Please design the top cover of a small toy quadcopter. It closes the body and four hollow arms, and hides the electronics. We need 100,000 a year.

Datum: floor under the craft's centre, z up, nose to -y. The lower frame meets it at z = 36, falling to 30.5 at the nose between y = -25.5 and -35. The arms lie on the diagonals and end 87.9 mm out.

On each arm, measured from the centre:
- Rotor axis at 75, with a 12.3 mm gear; pinion, 4.1 mm, at 67.6. Both stay open from above.
- Frame holes for 1.4 mm screws from below at 31 and 84.4, tips at z = 38. The seats are at z = 34 and, on the motor mount's tongue, 34.7.
- A 1.6 mm locating hole at 53.
- The mount's top face, z = 36, 8.1 mm to either side of the rotor.

In the body, wires reach z = 42. Lamps at x = ±11, y = -17 shine forward and up at 45 degrees. Propellers sweep 48 mm round each rotor, down to z = 47. It must survive 1 m drops.

The cover has to close the arms into stiff tubes, stay light and look clean, so it is one ABS moulding with 0.9 mm walls and 0.15 mm more on top. One piece leaves no seam between canopy and arms.

Everything opens along the mould's pull. The gear openings, 7.4 mm in radius round the rotor and tapering toward the pinion, leave 1.2 mm round the gear. The two eye slits are cut straight up over the lamps.

Eight bosses reach down to the given seats. The screws form their own thread and reach 4 mm into the inner bosses and 3.3 mm into the outer ones, which also clamp the mount's tongue. A 1.3 mm pin on each arm finds the frame's hole before the screws go in. Small ribs beside each gear opening bear on the mount's edges, so it cannot lift.

The plastic enters at a short post inside the nose, where the scar is hidden.

The model, in CadQuery:

```python
"""Upper shell."""

import math
import cadquery as cq

ROTOR_U = 75
ARMS = {"front left": -45, "front right": -135, "rear right": 135, "rear left": 45}
SEAM_Z, NOSE_SEAM_Z = 36, 30.5
NOSE_DIP_Y = (-25.5, -35)  # where the seam starts to fall, and where it levels out
WALL, CROWN = 0.9, 0.15  # both shells' wall, and what the upper one's top has more
NOSE_GATE_Y = -35
NOSE_GATE_D = 2
DRAFT, SHUT_OFF = 1, 4  # the lean of faces along the pull, and of steps where a mould's halves shut on each other
PLAN = [(4, -38.7), (10.6, -36), (12.4, -34.2), (17.4, -26.6), (18.1, -24), (18.1, 22), (17.3, 26), (11.8, 37.8), (8.6, 42.8), (3.2, 45.4)]
CANOPY_LEAN = 0.06
CANOPY = [  # y, top, spine half width, step beside the spine, shoulder x and z, crease x and z
    (-41, 29.6, 3.5, 0.3, 9, 28.7, 13, 27),
    (-33, 36.6, 5, 0.6, 11.5, 35.1, 16, 31.8),
    (-25, 41.6, 8, 1.3, 14, 39.8, 18.6, 36.8),
    (-17, 44.5, 10.3, 1.6, 15, 42.5, 18.6, 38.4),
    (-8, 45.8, 11, 1.5, 15.2, 44, 18.4, 39.2),
    (2, 46.4, 11.2, 1.3, 15.2, 44.8, 18.4, 40.6),
    (12, 46.9, 11, 1, 15.2, 45.3, 18.4, 41.8),
    (22, 47, 10.3, 0.7, 14.6, 45.3, 18.4, 42),
    (31, 46.1, 8.6, 0.4, 12.8, 44.3, 16.4, 40),
    (39, 43.9, 6.4, 0.3, 10, 42.2, 13.2, 38.2),
    (47, 39.2, 4.2, 0.3, 7.4, 37.8, 10.4, 35)]
WAIST_TOP = [(-14, 22.7, 3.8, 5.6), (0, 22.4, 3, 3.4), (17, 22.3, 2.1, 1.2)]  # y, half width, height, run of the flank
HAUNCH = ((22, 10.5, 36.5), (0.45, 1, -0.75))  # the rear arm's root ends on this plane, behind the scoop in the flank
SCOOP_FLOOR, SCOOP_SIDE = ((17.2, -10.4, 40.1), (0.24, 0.1, 1)), ((17.2, -10.4, 40.7), (1, 0.04, 0.12))  # a point and the normal of each face
EYE = [(10.7, -17.6), (12.7, -18.4), (11.7, -24), (8.6, -28.6), (7.9, -28.4), (9.7, -23)]
ARM = [  # u, half width, front arm's height, rear arm's height, depth under the seam, run of the lower flank
    (15, 11.4, 4.2, 7.2, 6.2, 2.4),
    (22, 8.9, 4, 6.8, 5.8, 2),
    (29, 6.6, 3.7, 4.9, 5.4, 1.5),
    (36, 5.1, 3.5, 3.7, 5, 1.2),
    (44, 4.3, 3.3, 3.3, 4.9, 1),
    (52, 4.4, 3.6, 3.6, 6.2, 1),
    (60, 5.7, 4.3, 4.3, 9.6, 1),
    (68, 8.1, 4.6, 4.6, 8.6, 1.4),
    (75, 9.7, 4.3, 4.3, 7, 2),
    (81, 7.9, 4, 4, 5.6, 1.7),
    (87.9, 3.3, 3.4, 3.4, 3.4, 0.9)]
ARM_CHAMFER, RIM_LEAN = 2, 0.1
CUP_R, CUP_TIP_U, CUP_TIP_R = 7.4, 66.4, 2.9
DISH = [(54, 1, 40), (73, 16.5, 38.7)]  # u, radius and floor of the pointed hollow that leads into a gear cup
MOUNT_WALL = 0.7
PILOT_D = 1.1
BOSS_D = 3.2
SHELL_SCREW_U = (31, 84.4)
SHELL_BOSS_Z = 34
DOWEL_U = 53
DOWEL_D = 1.3
RIB_T = 0.9


def polar(r, angle):
    return r * math.cos(math.radians(angle)), r * math.sin(math.radians(angle))


def on_arm(angle, u, w=0):
    """x and y of a place on the arm at that angle."""
    (a, b), (c, d) = polar(u, angle), polar(w, angle + 90)
    return a + c, b + d


def post(x, y, z0, z1, d, draft=DRAFT):
    """A round boss or core pin, d across at z0, that narrows toward z1."""
    high = z1 - z0
    return cq.Solid.makeCone(d / 2, d / 2 - high * math.tan(math.radians(draft)), high, cq.Vector(x, y, z0), cq.Vector(0, 0, 1))


def pad(x, y, z0, z1, long, wide, draft=DRAFT):
    """A rib, block or pocket, long by wide at z0, that narrows toward z1."""
    less = abs(z1 - z0) * math.tan(math.radians(draft))
    return (
        cq.Workplane("XY", origin=(x, y, z0))
        .rect(long, wide)
        .workplane(offset=z1 - z0)
        .rect(long - 2 * less, wide - 2 * less)
        .loft(ruled=True)
        .val()
    )


def on_arms(*shapes):
    return [shape.rotate(cq.Vector(0, 0, 0), cq.Vector(0, 0, 1), angle) for angle in ARMS.values() for shape in shapes]


def group(shapes):
    """Several solids on one workplane."""
    return cq.Workplane("XY").newObject(shapes)


def beyond(point, normal, depth=0.0):
    """All that lies on the normal's side of a plane, moved along the normal by the depth."""
    return cq.Workplane(cq.Plane(origin=point, normal=normal)).workplane(offset=depth).rect(400, 400).extrude(400)


def inset(rows, wall, closed):
    """The same rows, moved in by the wall square to the skin."""
    moved = []
    for k, (place, half) in enumerate(rows):
        before, after = rows[max(k - 1, 0)], rows[min(k + 1, len(rows) - 1)]
        last = (-half[-1][0], half[-1][1]) if closed else tuple(2 * p - q for p, q in zip(half[-1], half[-2]))
        chain = [cq.Vector(*p) for p in [(-half[0][0], half[0][1]), *half, last]]
        normals = [(b - a).normalized().cross(cq.Vector(0, 0, 1)) for a, b in zip(chain, chain[1:])]
        points = []
        for i, (m, n) in enumerate(zip(normals, normals[1:])):
            way = (m + n).normalized()
            slope = (cq.Vector(*after[1][i]) - cq.Vector(*before[1][i])).dot(way) / (after[0] - before[0])
            point = chain[i + 1] + way * (wall * math.hypot(1, slope) / way.dot(m))
            points.append((point.x, point.y))
        moved.append((place, points))
    return moved


def skin(rows, to_space, wall=0.0, closed=False, ruled=False):
    """A solid lofted through the rows; with a wall, the room inside it."""
    wires = []
    for place, half in inset(rows, wall, closed) if wall else rows:
        poles = [cq.Vector(*to_space(place, a, b)) for a, b in [*((-a, b) for a, b in half[::-1]), *half]]
        poles = [poles[-1], *poles, poles[0]] if closed else poles
        joints = [(p + q) * 0.5 for p, q in zip(poles, poles[1:])]
        if not closed:
            joints[0], joints[-1] = poles[0], poles[-1]
        curves = [cq.Edge.makeBezier(list(span)) for span in zip(joints, poles[1:], joints[1:])]
        wires.append(cq.Wire.assembleEdges(curves if closed else [*curves, cq.Edge.makeLine(poles[-1], poles[0])]))
    return cq.Workplane(obj=cq.Solid.makeLoft(wires, ruled))


def arch(half, high, run, over, lean):
    """Half of a flat-crowned arch that crosses the seam at the half width and runs on past it, steepening toward the seam."""
    return [(0.4 * (half - run), high), (half - run, high - 0.1), *((half - lean * b, b) for b in (over, -over, -2 * over))]


def seam_z(y):
    (y0, y1) = NOSE_DIP_Y
    return SEAM_Z + (NOSE_SEAM_Z - SEAM_Z) * min(max((y - y0) / (y1 - y0), 0), 1)


def above_seam():
    """All that lies above the joint of the two shells."""
    (y0, y1), half = NOSE_DIP_Y, PLAN[4][0] + 0.1
    space = cq.Workplane("XY", origin=(0, 0, SEAM_Z)).box(300, 300, 60, centered=(True, True, False))
    nose = (
        cq.Workplane("YZ")
        .polyline([(y0, SEAM_Z), (-42, SEAM_Z), (-42 + (SEAM_Z - NOSE_SEAM_Z) * math.tan(math.radians(SHUT_OFF)), NOSE_SEAM_Z), (y1, NOSE_SEAM_Z)])
        .close()
        .extrude(half, both=True)
    )
    # the nose's sides lean in toward the bottom
    back, deep = y0 - 1, 8
    run = back + 43
    less = deep * math.tan(math.radians(SHUT_OFF))
    shift = less * math.hypot(6, run) / run
    side = (
        cq.Workplane("XY", origin=(0, 0, SEAM_Z))
        .polyline([(half, back), (half - 6, -43), (25, -43), (25, back)])
        .close()
        .workplane(offset=-deep)
        .polyline([(half + 6 * less / run - shift, back + less), (half - 6 - shift, -43), (25, -43), (25, back + less)])
        .close()
        .loft(ruled=True)
    )
    return space.union(nose.cut(side).cut(side.mirror("YZ")))


def flanks(heights, lean, wall):
    """The body's outline in plan, leaning in on either side of the seam."""
    wide, long = max(x for x, y in PLAN), -PLAN[0][1]
    rows = [(z, [(x * (1 - lean * (z - seam_z(y)) / wide), y * (1 - lean * (z - seam_z(y)) / long)) for x, y in PLAN[::-1]]) for z in heights]
    return skin(rows, lambda z, x, y: (x, y, z), wall, closed=True, ruled=True)


def arm_skin(column, wall):
    """The top of a front arm (column 2) or rear arm (3), along +x."""
    rows = [(r[0], arch(r[1], r[column], ARM_CHAMFER * min(1, r[1] / 5), 1, RIM_LEAN)) for r in ARM]
    arm = skin(rows, lambda u, w, b: (u, w, SEAM_Z + b), wall)
    circles = [cq.Wire.makeCircle(r, cq.Vector(u, 0, floor + r - wall), cq.Vector(1, 0, 0)) for u, r, floor in DISH]
    arm = arm.cut(cq.Workplane(obj=cq.Solid.makeLoft(circles, True)))
    return arm.cut(beyond((ARM[-1][0] - wall, 0, 0), (1, 0, 0))) if wall else arm


def flank_scoop(wall):
    """The three-cornered scoop in the canopy's left flank, ahead of the rear arm."""
    return (
        cq.Workplane("XY", origin=(12, -20, 33))
        .box(14, 44, 16, centered=False)
        .intersect(beyond(*SCOOP_FLOOR, -wall))
        .intersect(beyond(*SCOOP_SIDE, -wall))
        .cut(beyond(*HAUNCH, wall + 0.2))
    )


def upper_skin(wall=0.0):
    """Canopy, waist and the four arms as one solid."""
    rows = [(y, [(xs / 2, top), (xs - 1.4, top - 0.2), (xs + 0.1, top - 0.3), (xs + 0.8, top - 0.3 - step), (xs + 1.7, top - 0.35 - step), (x1, z1), (x2, z2), (x2 + 2, z2 - 4), (x2 + 3, 20)])
            for y, top, xs, step, x1, z1, x2, z2 in CANOPY]
    canopy = skin(rows, lambda y, x, z: (x, y, z), wall).intersect(flanks((28 - wall, 49), CANOPY_LEAN, wall))
    waist = skin([(r[0], arch(*r[1:], 0.7, RIM_LEAN)) for r in WAIST_TOP], lambda y, x, b: (x, y, SEAM_Z + b), wall)
    front = arm_skin(2, wall).rotate((0, 0, 0), (0, 0, 1), ARMS["front left"])
    rear = arm_skin(3, wall).rotate((0, 0, 0), (0, 0, 1), ARMS["rear left"]).intersect(beyond(*HAUNCH, wall))
    scoop = flank_scoop(wall)
    return (
        canopy.union(waist)
        .union(rear)
        .union(rear.mirror("YZ"))
        .cut(scoop)
        .cut(scoop.mirror("YZ"))
        .union(front)
        .union(front.mirror("YZ"))
    )


def gear_cup():
    """The opening round gear and pinion."""
    lean = math.degrees(math.acos((CUP_TIP_R - CUP_R) / (CUP_TIP_U - ROTOR_U)))
    (a, b), (c, d) = polar(CUP_R, 180 - lean), polar(CUP_TIP_R, 180 - lean)
    return (
        cq.Workplane("XY", origin=(0, 0, SEAM_Z))
        .moveTo(ROTOR_U + a, b)
        .lineTo(CUP_TIP_U + c, d)
        .threePointArc((CUP_TIP_U - CUP_TIP_R, 0), (CUP_TIP_U + c, -d))
        .lineTo(ROTOR_U + a, -b)
        .threePointArc((ROTOR_U + CUP_R, 0), (ROTOR_U + a, b))
        .close()
        .extrude(10)
        .val()
    )


def upper_openings():
    eye = cq.Workplane("XY", origin=(0, 0, SEAM_Z)).polyline(EYE).close().extrude(12)
    return group([*on_arms(gear_cup()), eye.val(), eye.mirror("YZ").val()])


def below_seam():
    return cq.Workplane("XY", origin=(-140, -140, -30)).box(280, 280, 90, centered=False).cut(above_seam())


def under_upper_shell():
    """The room under the upper shell, less its screw bosses, dowels, gate post and the ribs over the mounts' edges."""
    roof, end = 43, SHELL_SCREW_U[1]
    room = upper_skin(WALL).translate((0, 0, -CROWN)).union(below_seam())
    ribs = [pad(ROTOR_U, side * (CUP_R + 1.6), SEAM_Z, roof, 1, 2.8, draft=-DRAFT) for side in (1, -1)]
    ribs += [pad(end + 2.2, 0, SEAM_Z, roof, 3, RIB_T, draft=-DRAFT)]
    feet = (SHELL_BOSS_Z, SHELL_BOSS_Z + MOUNT_WALL)  # the outer boss stands on the mount's tongue
    bosses = [post(u, 0, z, roof, BOSS_D, -0.8) for u, z in zip(SHELL_SCREW_U, feet)] + [post(DOWEL_U, 0, SHELL_BOSS_Z, roof, DOWEL_D, -0.8)]
    room = room.cut(group([*on_arms(*ribs, *bosses), post(0, NOSE_GATE_Y, NOSE_SEAM_Z, SEAM_Z, NOSE_GATE_D, -DRAFT)]))
    pilots = []
    for arm, angle in ARMS.items():
        floors = (SEAM_Z + (3.3 if "rear" in arm else 2.6), SEAM_Z + 2.6)
        pilots += [post(*on_arm(angle, u), SHELL_BOSS_Z, floor, PILOT_D + 0.05, 0.7) for u, floor in zip(SHELL_SCREW_U, floors)]
    return room.union(group(pilots))


result = upper_skin().cut(under_upper_shell()).cut(upper_openings())
```
